A 12 kg benchtop instrument stands on this floor, which ties its housing together; 1,500 are needed a year, for indoor benches where water or ethanol may be spilt. Measured from the middle of the front edge of its underside (x across, y back, z up), it meets two side frames with inner faces at x ±79.5 and M3 screws from outside at y 25, 125 and 225, z 11; a moulded front, whose 4.2 mm screws pass forward through it at x ±70, z 13; and a rear panel with its inner face at y 257.5 and M3 screws at x ±55, z 11. From below come the M4 screws of four rubber feet at x ±60, y 14 and 243, and six M3 cover screws at x ±70, y 45, 130 and 215, while an M4 earth stud stands at x 20, y 228.

Side frames, rear panel and covers bolt on from outside or below, when nobody can hold a nut inside. So the floor is 3 mm DC01 sheet, thick enough to tap: an M3 thread gets 3 / 0.5 = 6 turns. The load is small, about 12 × 9.81 / 4 = 29 N at each foot.

It is laser cut and bent into a shallow pan. The side and rear flanges are 18 mm high and the front one 22 mm, where its screws sit higher. The flanges stop short of the corners, so no two bends meet and nothing needs welding. All bends have a 2 mm inside radius. The cover screws come closest to a bend, with 3 mm between hole edge and bend. That is one sheet thickness, where two are usual, and bending can pull such holes oval. The eight M3 holes in the side and rear flanges, with 11 - 1.5 - 5 = 4.5 mm, fall short too. So all fourteen are laser cut small, then drilled to 2.5 mm and tapped after bending.

The front holes are 4.6 mm clearance holes, because those screws bite into the moulding ahead. Zinc plating resists spills and, unlike paint, lets the earth stud make contact.

CAD program (CadQuery, mm):

```python
"""Base. The origin is 24 mm below the brief's datum, so z here is the brief's z plus 24."""

import math

import cadquery as cq

DEPTH = 259
FLOOR = 24
BEZEL_SCREWS = [(s * x, z) for x, z in ((70, 37), (50, 332)) for s in (1, -1)]
FEET = [(x, y) for x in (60, -60) for y in (14, 243)]
PLATE_T, PLATE_R, CHEEK_T, INSIDE = 3, 2, 1.5, 79.5
REAR_Y = DEPTH - CHEEK_T
BASE_SCREWS = [(y, 35) for y in (25, 125, 225)]
COVER_SCREWS = [(s * 70, y) for s in (1, -1) for y in (45, 130, 215)]
REAR_SCREWS = [(x, 35) for x in (55, -55)]
BASE_STUD = (20, 228)
BACK = (0, 1, 0)
FRONT = (0, -1, 0)
UP = (0, 0, 1)


def flange(corner, out, width, height, t, r):
    """A square bend and its leg; corner is the middle of the outside corner line."""
    plane = cq.Plane(corner, out, cq.Vector(*out).cross(cq.Vector(*UP)))
    c = r + t
    k = math.sqrt(0.5)
    return (
        cq.Workplane(plane)
        .moveTo(-c, 0)
        .threePointArc((-c + c * k, c - c * k), (0, c))
        .lineTo(0, height)
        .lineTo(-t, height)
        .lineTo(-t, c)
        .threePointArc((-c + r * k, c - r * k), (-c, t))
        .close()
        .extrude(width / 2, both=True)
    )


t, r, half = PLATE_T, PLATE_R, INSIDE - PLATE_T - PLATE_R
base = (
    cq.Workplane("XY", origin=(0, REAR_Y / 2, FLOOR))
    .box(2 * half, REAR_Y - 2 * (t + r), t, centered=(True, True, False))
    .union(flange((0, 0, FLOOR), FRONT, 2 * half, 22, t, r))
    .union(flange((0, REAR_Y, FLOOR), BACK, 2 * REAR_SCREWS[0][0] + 14, 18, t, r))
)
for s in (1, -1):
    base = base.union(flange((s * INSIDE, 125, FLOOR), (s, 0, 0), 226, 18, t, r))

# Holes in the floor
floor = cq.Workplane("XY", origin=(0, 0, FLOOR))
base = (
    base.cut(floor.pushPoints(COVER_SCREWS).circle(3 / 2).extrude(t))
    .cut(floor.pushPoints(FEET).circle(4.5 / 2).extrude(t))
    .cut(floor.pushPoints([BASE_STUD]).circle(4 / 2).extrude(t))
)

# Holes in the side, front and rear flanges
base = (
    base.cut(
        cq.Workplane("YZ").pushPoints(BASE_SCREWS).circle(3 / 2).extrude(INSIDE, both=True)
    )
    .cut(cq.Workplane("XZ").pushPoints(BEZEL_SCREWS[:2]).circle(4.6 / 2).extrude(-t))
    .cut(
        cq.Workplane("XZ", origin=(0, REAR_Y, 0))
        .pushPoints(REAR_SCREWS)
        .circle(3 / 2)
        .extrude(t)
    )
)

result = base
```
